Each arm of a micro quadcopter carries a motor switch: a transistor with a resistor and a diode soldered to it. I need what fixes this group to the arm.

Measure along the arm from the craft's centre. The group runs from 34.5 to 48.4 mm and is 6.5 mm wide, with a flat underside. The arm's top is plastic, 10.4 mm wide between its bevelled edges. A deck post ends at 24 mm and a channel for the motor's leads begins at 53.9 mm; keep clear of both.

Insulating tape is wound round arm and switch afterwards, so this part only has to hold the group in place and bed its solder joints. Four a craft, 200 a year, indoors.

Foam tape, sticky on both sides, holds the transistor without a hole in the arm, and gives under uneven solder joints.

At 22 mm long and centred 40.5 mm out, it runs from 29.5 to 51.5 mm. That is 5 mm past the transistor's legs, 3.1 mm past the diode, and 2.4 mm short of the lead channel. The 10 mm width stays 0.2 mm inside each bevel, so no edge hangs over to catch the outer winding.

It is 1 mm thick. The same rectangle fits all four arms, cut from sheet with 0.5 mm corners.

The part in CadQuery (millimetres):

```python
"""Arm pad. The origin is the middle of its underside, 40.5 mm out from the craft's centre; x runs outward along the arm, z up."""

import cadquery as cq

ARM_PAD_W = 10
ARM_PAD_L = 22
ARM_PAD_T = 1
PAD_CORNER_R = 0.5

pad = (
    cq.Workplane("XY")
    .rect(ARM_PAD_L, ARM_PAD_W)
    .extrude(ARM_PAD_T)
    .edges("|Z")
    .fillet(PAD_CORNER_R)
)

result = pad
```
